- Under the thin plastic canopy of a drone, something must carry the satellite and compass mast, so that the canopy doesn't.
- Datum: the mast's axis; y forward.
- Below: four posts with M3 threads at x ±45, y ±18.
- Mast foot: an M6 stud with a 9 mm shoulder that seats here, and a 2 mm key pin at y = 7.5 that sets the compass heading.
- The mast's lead passes at y = -17 in a grommet whose lip is 9 mm across.
- Room under the canopy's flat top: 108 x 56 mm.
- Load: 35 g, centred 65 mm up. A 2 g jolt makes that 0.045 N m.
- It must not disturb a compass.
- 25 a year.

The loads are small. What matters is a firm, flat seat that keeps the compass pointing one way. A flat aluminium plate gives that and is not magnetic, as steel would be.

It measures 100 x 52 mm, which puts 3.3 mm of metal outside the post holes at the ends and fits the canopy's flat top. At 2 mm thick it takes the clamping of the M6 nut, which a formed plastic skin would creep under.

The stud's hole is 6.6 mm, smaller than the 9 mm shoulder, so the shoulder lands on metal. A 2.2 mm hole takes the key pin. The lead's hole is 10 mm, so that the grommet's lip hangs free in it. The four post holes are 3.4 mm. Everything is a plain cut-out, so one laser program makes it from 6061 sheet with no tooling. The corners have a 5 mm radius.

CAD program (OpenSCAD, mm):

```openscad
// Crown plate.

$fn = 96;

eps = 0.01;

function corners(x, y) = [[x, y], [-x, y], [-x, -y], [x, -y]];

clear_3 = 3.4;
clear_6 = 6.6;
spring_pin_d = 2;
canopy_posts = corners(45, 18);
crown_plate = [100, 52, 2];  // carries the mast
corner_r = 5;
mast_lead = [0, -17];
mast_grommet_d = 9;
foot_pin_y = 7.5;

module rounded_rectangle(size, r) {
    offset(r = r)
        square([size[0] - 2 * r, size[1] - 2 * r], center = true);
}

module hole(d, at = [0, 0]) {
    translate([at[0], at[1], -eps])
        cylinder(d = d, h = crown_plate[2] + 2 * eps);
}

module plate() {
    difference() {
        linear_extrude(height = crown_plate[2])
            rounded_rectangle(crown_plate, corner_r);
        hole(clear_6);
        hole(spring_pin_d + 0.2, [0, foot_pin_y]);
        hole(mast_grommet_d + 1, mast_lead);
        for (p = canopy_posts)
            hole(clear_3, p);
    }
}

plate();
```
